At each end of a peristaltic pump's cartridge, the soft tube must be held against the drag of the rollers. Heights are from the pump's shaft axis; depth is from the cartridge's end face.

- End face: 8 mm wide, with two round holes, 2.5 mm across and 2.1 mm deep, at 16.5 and 22.5 mm up. A 4.4 mm slot for the tube is open below and ends 13 mm up.
- At one end a latch bar lies below, its top 1.5 mm up.
- At the other end the face runs only from 6.1 to 26.5 mm up, with a ledge above it and the mouth of the cartridge's hook below. When the cartridge is taken off, a 6 mm rod must pass out between the clamp and the hook's lower jaw, whose top is 2.9 mm below the axis.
- Tube: silicone, up to 4.4 mm outside, often thinner, centred about 8.5 mm up. A 7 mm stop moulded on it sits outside the clamp.
- The tube is stretched and pushed in from below by hand, without tools.
- Drag along the tube: 17 N running, 35 N at stall.
- Ethanol and water.
- 6,000 a year, two per pump.

The tube's stop can take the drag, so the clamp only has to keep the tube in place and give the stop a face to bear on. The drag then presses the clamp against the cartridge, and its fastening carries little. I mould it in acetal, which is slippery enough for the tube to slide in.

The plate is 7 mm wide, 2 mm thick and 22.5 mm tall, starting 2 mm above the latch bar. At the hook end this leaves 6.4 mm for the 6 mm rod, so the plate can't reach noticeably lower. Its slit opens downward in a V, narrows to a rounded throat of about 2.4 mm, and widens to 4 mm at the tube's height. The throat keeps a large tube from dropping out. I estimate 7 N to press in both ends.

Above that, the slit tapers to 1.2 mm. A thinner tube slides further up until the wedge grips it, so one clamp serves all sizes.

Two hexagonal pegs, 2.74 mm over their corners, press into the 2.5 mm holes. Only the corners crush, so the fit tolerates moulding variation and needs no glue.

The model, in build123d:

```python
"""Tube clamp. The stretched tube slips up the slit until the wedge grips it, whatever its size; its stop bears on the outer face."""

from build123d import *

CUT = Mode.SUBTRACT


def pair(x, *rest):
    return [(-x, *rest), (x, *rest)]


FORK_H = 13
TUBE_H = 8.5
CLAMP_PEGS = (16.5, 22.5)
CLAMP_PEG_D = 2.5
CLAMP_T = 2
CLAMP_W = 7
CLAMP_SLIT = [(2.5, 3), (1.1, 5.5, 1), (2.1, TUBE_H, 2), (0.6, FORK_H, 0.6)]  # half width and height of mouth, throat, eye and wedge


def outline(corners):
    """A face from corners (x, y) or (x, y, radius)."""
    face = Face(Wire.make_polygon([c[:2] for c in corners]))
    for x, y, r in (c for c in corners if len(c) > 2):
        face = face.fillet_2d(r, [face.vertices().sort_by_distance((x, y))[0]])
    return face if face.normal_at().Z > 0 else -face


with BuildPart() as clamp:
    with BuildSketch():
        add(outline(pair(CLAMP_W / 2, 3.5, 1) + pair(-CLAMP_W / 2, 26, 1)))
        add(outline(CLAMP_SLIT + [(-x, *rest) for x, *rest in CLAMP_SLIT[::-1]]), mode=CUT)
    extrude(amount=CLAMP_T)
    split(bisect_by=Plane((0, 26, 0.8), z_dir=(0, 1, 3)), keep=Keep.BOTTOM)
    with BuildSketch():  # hexagonal pegs, whose corners crush in the round holes
        with Locations(*[(0, h) for h in CLAMP_PEGS]):
            RegularPolygon(CLAMP_PEG_D / 2 + 0.12, 6)
    extrude(amount=0.1 - CLAMP_T)

result = clamp.part
```
